One of two identical sides of a wire rope block; 2,000 a year, for salt spray. Datum: pin axis at the joint plane; y towards the eye, z outward.

- Pin journal, 56 mm, bears from z 42.5 to 53 and pulls 89 kN towards −y; proof 178 kN. Its 6 mm key stands 4 mm proud at z 46, on the +y side.
- A 100 mm sleeve seats at z 42. A 70 mm hexagon nut on a washer seats at z 54, with an M10 stop screw at x 43.5.
- Turning sheave: radius 178, half-width 24; hub radius 71 to z 40.5.
- Rope, 25.4 mm, leaves sideways to straight down, its inner side at radius 153. It must not wedge.
- Crosshead: ears seat at z 19, from y 268, on M22 bolts at (±67, 299); barrel radius 43; lug 28 wide, y 285 up, to z 54. Swivel parts, radius 43, reach down to y 187.
- A 16 mm line ties on below.

The shell takes 89 kN from pin to head bolts and guards the rope. It is sand cast in quenched and tempered steel, milled and galvanized; one pattern serves both sides.

- **Boss:** 12 mm thick, so the journal presses with 89,000 / (56 × 10.5) = 151 N/mm². The 8 mm keyway is on the unloaded side.
- **Shroud:** milled to radius 181 and z 26.5, which leaves 3 and 2.5 mm round the sheave, too little for the rope. Under the hollow neck the swivel's end, 9 mm above the rim, holds the rope in.
- **Rope slot:** 15 mm deep in each cheek, so 30 mm for the pair, with rounded lips. It ends at y −126, where the edge is 150 mm from the centreline and the rope 153.
- **Neck:** a round rib of radius 56, hollowed to 48, clears the swivel by 5 mm. A notch lets the lug through.
- **Windows:** four, between spokes 64 and 51 mm wide, save weight.
- **Tail:** closes the joint with two M16 bolts and has a 21 mm hole for the line.

The part in CadQuery (millimetres):

```python
"""Shell."""

from math import cos, radians, sin, sqrt, tan
import cadquery as cq

DRAFT, CAST_R, STOCK, LEAD = 2, 3, 3, 0.5
SHELL_R, DOME_R, DOME_Z, DOME_BLEND, EDGE_R = 196, 520, 72, 30, 6
HEAD_X, HEAD_Y, HEAD_R = 99, 332, 37
NECK_ANGLE, NECK_R, NECK_Z = 30, 150, 37.5
BEAD_D, BEAD_IN, BEAD_Y, BEAD_Z, BEAD_FALL = 12, 9, 276, 41, 1.8
RIB_R, RIB_END, RIB_BLEND, NOTCH_W = 56, 100, 4, 33
TAIL_ROOT, TAIL_MID, TAIL_POINT, TAIL_R, TAIL_Z = (139, -135), (93, -209), 264, 35, 12.5
TAIL_HOLE_D, TAIL_HOLE_Y = 21, -230
BOSS_R, RECESS_R, RECESS_Z, RECESS_CORNER = 69, 58, 54, 2
WINDOW_R, WINDOW_CORNER_OUT, WINDOW_CORNER_IN, SPOKE_UP_W, SPOKE_ACROSS_W = 142, 20, 12, 64, 51
PANEL_R, PANEL_MARGIN, PANEL_DEPTH, PANEL_CORNER = 75, 6, 3, 5
RING_PANEL_R, RING_PANEL_GAP, RING_PANEL_DEPTH = (157, 180), 54, 2
SLOT_Y, SLOT_STEP_Y, SLOT_Z, THROAT_Z, LEDGE_Y = (-126, 245), 132, 15, 18, 265
WALL, LIP_R, LIP_W, LIP_Z, SHROUD_Z = 8, 181, 12, 23, 26.5  # wall, and the lip that is milled to shroud the sheave's rim
PAD_R, PAD_Z = 73, 42  # face of the inner boss, which seats the side sleeve and clears the hub
KEYWAY_W, KEYWAY_Y, KEYWAY_Z = 8, 31, 50
HEAD_BOLTS, HEAD_HOLE_D, HEAD_SEAT_D, HEAD_SEAT_Z = [(-67, 299), (67, 299)], 23, 44, 36
TAIL_BOLTS, TAIL_BOLT_HOLE_D, TAIL_SEAT_D, TAIL_SEAT_Z = [(-55, -213), (55, -213)], 17.5, 31, 11
STOP_X = 43.5
STOP_D = 10
DRAIN_W, DRAIN_Z = 8, 3
SHEAVE_R = 178
BORE = 56
EAR_Z = 19
LUG_Y = HEAD_BOLTS[0][1]


class Near(cq.selectors.Selector):
    """Of the vertices, the one nearest to each point."""

    def __init__(self, *points):
        self.points = [cq.Vector(*p) for p in points]

    def filter(self, objectList):
        return [min(objectList, key=lambda v: (v.Center() - p).Length) for p in self.points]


def new_edges(body, *parts):
    """Edges of the body that lie on no edge of the parts it was made from."""
    old = cq.Compound.makeCompound([edge for part in parts for edge in part.edges().vals()])

    def is_new(edge):
        points = [edge.positionAt(t).toTuple() for t in (0.3, 0.6)]
        return any(cq.Vertex.makeVertex(*p).distance(old) > 0.001 for p in points)

    return body.newObject([edge for edge in body.edges().vals() if is_new(edge)])


def section(points):
    """A sketch through the points (u, v), or (u, v, radius) where the corner is rounded."""
    corners = [p[:2] for p in points]
    sketch = cq.Sketch().polygon([*corners, corners[0]])
    for u, v, radius in (p for p in points if len(p) == 3):
        sketch = sketch.reset().vertices(Near((u, v))).fillet(radius)
    return sketch.reset()


def turn(points):
    """Revolves a section of points (radius, z) about z."""
    return cq.Workplane("XZ").placeSketch(section(points)).revolve(360, (0, 0, 0), (0, 1, 0))


def across(points, reach):
    """Extrudes a section of points (y, z) so far to both sides."""
    return cq.Workplane("YZ", origin=(-reach, 0, 0)).placeSketch(section(points)).extrude(2 * reach)


def rod(radius, start, end):
    """A cylinder on the swivel's axis."""
    return cq.Workplane(cq.Plane((0, start, 0), (0, 0, -1), (0, 1, 0))).circle(radius).extrude(end - start)


def pocket(sketch, top, depth, taper=DRAFT, floor=None):
    """The sketch sunk from the height top, narrowing downward; it stops with a round corner on the solid floor."""
    body = cq.Workplane().placeSketch(sketch).extrude(depth, taper=taper).mirror("XY", (0, 0, top / 2))
    if floor is not None:
        body = new_edges(body.cut(floor), body, floor).fillet(2)
    return body


def dome(r, under=0):
    """Point (r, z) on the shell's dome, or so far under it."""
    return r, DOME_Z - DOME_R + sqrt((DOME_R - under) ** 2 - r**2)


def neck(inset=0):
    """Three corners of the neck's edge: where it leaves the cheek, the waist and the head."""
    a, r, x = radians(NECK_ANGLE), SHELL_R - inset, HEAD_X - inset
    return [(r * cos(a), r * sin(a)), (x, r * sin(a) + (r * cos(a) - x) / tan(a)), (x, HEAD_Y - inset)]


def pear(inset=0):
    """Outline of the shell: round cheek, waist and head."""
    right = neck(inset)
    left = [(-x, y) for x, y in right]
    outline = (
        cq.Workplane()
        .moveTo(*right[0])
        .polyline([*right[1:], *left[::-1]], includeCurrent=True)
        .threePointArc((0, inset - SHELL_R), right[0])
        .close()
    )
    return (
        cq.Sketch()
        .face(outline.val())
        .vertices(Near(right[1], left[1]))
        .fillet(NECK_R + inset)
        .reset()
        .vertices(Near(right[2], left[2]))
        .fillet(HEAD_R - inset)
        .reset()
    )


def bead():
    """The bead along the neck's edge, which sinks into the cheek."""
    root, (x, y), _ = neck(BEAD_IN)
    start = cq.Plane((x, BEAD_Y, 0), (0, 0, -1), (0, 1, 0))
    a = radians(NECK_ANGLE)
    run = (NECK_R + BEAD_IN) * tan(a / 2)  # from the waist's corner to the ends of its arc
    path = (
        cq.Workplane()
        .moveTo(x, BEAD_Y)
        .lineTo(x, y + run)
        .tangentArcPoint((x + run * sin(a), y - run * cos(a)), relative=False)
        .lineTo(*root)
        .wire()
    )
    return (
        cq.Workplane(start)
        .circle(BEAD_D / 2)
        .sweep(path, transition="transformed")
        .union(cq.Workplane(start).sphere(BEAD_D / 2, angle1=0))
        .rotate((0, BEAD_Y, 0), (1, BEAD_Y, 0), BEAD_FALL)
        .translate((0, 0, BEAD_Z - BEAD_D / 2))
    )


def tail():
    """The pointed tail, with a cove up to the cheek."""
    outline = (
        cq.Workplane()
        .moveTo(0, -TAIL_POINT)
        .threePointArc(TAIL_MID, TAIL_ROOT)
        .lineTo(-TAIL_ROOT[0], TAIL_ROOT[1])
        .threePointArc((-TAIL_MID[0], TAIL_MID[1]), (0, -TAIL_POINT))
        .close()
    )
    sketch = cq.Sketch().face(outline.val()).vertices(Near((0, -TAIL_POINT))).fillet(TAIL_R).reset()
    blank = cq.Workplane(origin=(0, 0, -STOCK)).placeSketch(sketch).extrude(NECK_Z, taper=DRAFT)
    cove = turn([(0, -10), (HEAD_Y, -10), (HEAD_Y, TAIL_Z), (SHELL_R + 1, TAIL_Z, 6), (SHELL_R - 9, TAIL_Z + 10), (0, TAIL_Z + 10)])
    edges = new_edges(blank.intersect(cove), blank, cove)
    return edges.filter(lambda e: e.positionAt(0.5).y < TAIL_ROOT[1] - 2).fillet(CAST_R)


def throat():
    """The pocket inside the neck, between its lips"""
    top = SLOT_Y[1] - THROAT_Z
    outline = (
        pear(LIP_W + 1)
        .rect(2 * SHELL_R, 2 * top, mode="i")
        .circle(LIP_R + LIP_W, mode="s")
        .vertices(Near((-HEAD_X, top), (HEAD_X, top), (-SHELL_R, 0), (SHELL_R, 0)))
        .fillet(6)
        .reset()
    )
    return cq.Workplane().placeSketch(outline).extrude(NECK_Z - WALL, taper=DRAFT).faces(">Z").edges().fillet(CAST_R)


def quadrants(inner, outer, gap_x, gap_y, inner_corner, outer_corner):
    """A ring less a cross, with round corners."""
    ring = (
        cq.Sketch()
        .circle(outer)
        .circle(inner, mode="s")
        .rect(gap_x, 3 * outer, mode="s")
        .rect(3 * outer, gap_y, mode="s")
    )
    x, y = gap_x / 2, gap_y / 2
    for r, corner in ((outer, outer_corner), (inner, inner_corner)):
        ends = [(x, sqrt(r**2 - x**2)), (sqrt(r**2 - y**2), y)]
        points = [(i * u, j * v) for i in (-1, 1) for j in (-1, 1) for u, v in ends]
        ring = ring.reset().vertices(Near(*points)).fillet(corner)
    return ring.reset()


def shell_casting():
    """The shell as cast, with stock on its joint faces and seats."""
    foot = dome(sqrt(DOME_R**2 - (DOME_R - DOME_Z + NECK_Z) ** 2))
    brim, floor = dome(RECESS_R + 2), (RECESS_R, RECESS_Z + STOCK)
    (low, high), step = SLOT_Y, SLOT_STEP_Y

    # domed cheek with the nut's recess, flat neck and round rib, cut to the outline
    outline = (
        cq.Workplane()
        .moveTo(*brim)
        .threePointArc(dome(WINDOW_R), foot)
        .polyline(
            [(2 * HEAD_Y, NECK_Z), (2 * HEAD_Y, -DOME_Z), (0, -DOME_Z), (0, floor[1]), floor, brim],
            includeCurrent=True,
        )
        .close()
    )
    crown = (
        cq.Sketch()
        .face(outline.val())
        .vertices(Near(foot))
        .fillet(DOME_BLEND)
        .reset()
        .vertices(Near(floor, brim))
        .fillet(CAST_R)
        .reset()
    )
    cheek = cq.Workplane(cq.Plane((0, 0, 0), (0, -1, 0), (-1, 0, 0))).placeSketch(crown).revolve(360, (0, 0, 0), (0, 1, 0))
    rib = rod(RIB_R, RIB_END, 2 * HEAD_Y - 50)
    edges = new_edges(cheek.union(rib), cheek, rib)
    blank = edges.filter(lambda e: e.positionAt(0.5).y < 2 * HEAD_Y - 51).fillet(RIB_BLEND)
    body = cq.Workplane(origin=(0, 0, -STOCK)).placeSketch(pear()).extrude(DOME_Z + STOCK, taper=DRAFT)
    shell = new_edges(blank.intersect(body), blank, body).fillet(EDGE_R)
    shell = shell.union(bead()).union(bead().mirror("YZ"))

    # rope slot with round lips, closed by the tail
    slot = across(
        [(low - 1, -8), (low, SLOT_Z, 14), (step - 6, SLOT_Z, 20), (step + 6, THROAT_Z, 20), (high, THROAT_Z, 17), (high + 1, -8)],
        SHELL_R + 1,
    )
    edges = new_edges(shell.cut(slot), shell, slot)
    shell = edges.filter(lambda e: e.positionAt(0.5).z > -1).fillet(EDGE_R - 1)
    shell = shell.union(tail())

    # four windows
    windows = pocket(
        quadrants(BOSS_R, WINDOW_R, SPOKE_UP_W, SPOKE_ACROSS_W, WINDOW_CORNER_IN, WINDOW_CORNER_OUT), DOME_Z, DOME_Z - LIP_Z
    )
    shell = new_edges(shell.cut(windows), shell, windows).fillet(2)

    # room for the sheave, and the cast hole for the pin
    hole = BORE / 2 - STOCK - 1
    shell = shell.cut(
        turn([(0, -STOCK), (0, DOME_Z), (hole + 1, DOME_Z), (hole - 1, PAD_Z - STOCK), (BOSS_R - 8, PAD_Z - STOCK, 20),
              (BOSS_R + 16, PAD_Z + 4, 40), (*dome(WINDOW_R - 2, WALL), 40), (*dome(LIP_R - 10, WALL), 10),
              (LIP_R - STOCK - 0.5, LIP_Z, CAST_R), (LIP_R - STOCK + 1, -STOCK)])
    )

    # throat, hollow of the rib, and seat of the crosshead's ears
    shell = shell.cut(throat())
    hollow = [(0, RIB_END), (-LIP_Z, RIB_END), (WALL - RIB_R, WINDOW_R + 10, 40), (WALL - RIB_R, 2 * HEAD_Y), (0, 2 * HEAD_Y)]
    shell = shell.cut(cq.Workplane().placeSketch(section(hollow)).revolve(360, (0, 0, 0), (0, 1, 0)))
    seat = [(LEDGE_Y + STOCK - 1, -8), (LEDGE_Y + STOCK, EAR_Z - STOCK, CAST_R), (2 * HEAD_Y, EAR_Z - STOCK), (2 * HEAD_Y, -8)]
    shell = shell.cut(across(seat, SHELL_R))

    # notch for the crosshead's lug
    notch = cq.Workplane().center(0, HEAD_Y).slot2D(2 * (HEAD_Y - LUG_Y) + NOTCH_W + 1, NOTCH_W + 1, 90)
    shell = shell.cut(pocket(cq.Sketch().face(notch.val()), RIB_R + 1, RIB_R - EAR_Z))

    # sunk panels on the ring and on the spokes, which stop at the rib
    rib = rod(RIB_R + 1, RIB_END, HEAD_Y)
    panels = quadrants(*RING_PANEL_R, RING_PANEL_GAP, RING_PANEL_GAP, PANEL_CORNER, PANEL_CORNER)
    under = cq.Workplane(origin=(0, 0, DOME_Z - DOME_R)).sphere(DOME_R - RING_PANEL_DEPTH, angle1=45)
    shell = shell.cut(pocket(panels, RIB_R - 6, 16, 5).cut(under).cut(rib))
    panels = (
        cq.Sketch()
        .rect(SPOKE_UP_W - 2 * PANEL_MARGIN, 2 * WINDOW_R)
        .rect(2 * WINDOW_R, SPOKE_ACROSS_W - 2 * PANEL_MARGIN)
        .circle(PANEL_R, mode="s")
        .clean()
        .vertices()
        .fillet(PANEL_CORNER)
        .reset()
    )
    under = turn([(0, 0), (WINDOW_R + 9, 0), dome(WINDOW_R + 9, -2), dome(PANEL_R, PANEL_DEPTH), (0, DOME_Z)])
    under = under.rotate((0, 0, 0), (0, 0, 1), 45)
    return shell.cut(pocket(panels, DOME_Z, 22, 3, under).cut(rib))


shell = shell_casting()

# joint faces and ear seat
shell = shell.cut(
    cq.Workplane(origin=(0, 0, -2 * STOCK)).box(3 * HEAD_Y, 3 * HEAD_Y, 2 * STOCK, centered=(True, True, False))
)
shell = shell.cut(cq.Workplane(origin=(0, LEDGE_Y, 0)).box(3 * HEAD_X, HEAD_Y, EAR_Z, centered=(True, False, False)))

# shroud, inner boss, pin bore and nut seat, all true to one axis
shell = shell.cut(
    turn([(0, 0), (LIP_R, 0), (LIP_R, SHROUD_Z, RECESS_CORNER), (PAD_R, SHROUD_Z), (PAD_R, PAD_Z, RECESS_CORNER),
          (BORE / 2 + LEAD, PAD_Z), (BORE / 2, PAD_Z + LEAD), (BORE / 2, RECESS_Z), (RECESS_R, RECESS_Z, RECESS_CORNER), (RECESS_R, DOME_Z), (0, DOME_Z)])
)

# keyway on the unloaded side of the bore
keyway_mid = BORE / 2 - 5
shell = shell.cut(
    cq.Workplane()
    .center(0, keyway_mid)
    .slot2D(2 * (KEYWAY_Y - keyway_mid) + KEYWAY_W, KEYWAY_W, 90)
    .extrude(KEYWAY_Z)
)

# spot-faced bolt holes, tail hole and the stop screw's thread
for bolts, hole, seat, z in (
    (HEAD_BOLTS, HEAD_HOLE_D, HEAD_SEAT_D, HEAD_SEAT_Z),
    (TAIL_BOLTS, TAIL_BOLT_HOLE_D, TAIL_SEAT_D, TAIL_SEAT_Z),
):
    shell = shell.cut(cq.Workplane().pushPoints(bolts).circle(hole / 2).extrude(DOME_Z))
    shell = shell.cut(cq.Workplane(origin=(0, 0, z)).pushPoints(bolts).circle(seat / 2).extrude(RIB_R))
shell = shell.cut(cq.Workplane().center(0, TAIL_HOLE_Y).circle(TAIL_HOLE_D / 2).extrude(DOME_Z))
shell = shell.cut(cq.Workplane().center(STOP_X, 0).circle(STOP_D / 2).extrude(DOME_Z))

# groove that drains the sheave's room into the tail hole
shell = shell.cut(
    cq.Workplane(origin=(0, TAIL_HOLE_Y, 0)).box(DRAIN_W, -TAIL_HOLE_Y - SHEAVE_R, DRAIN_Z, centered=(True, False, False))
)

result = shell
```
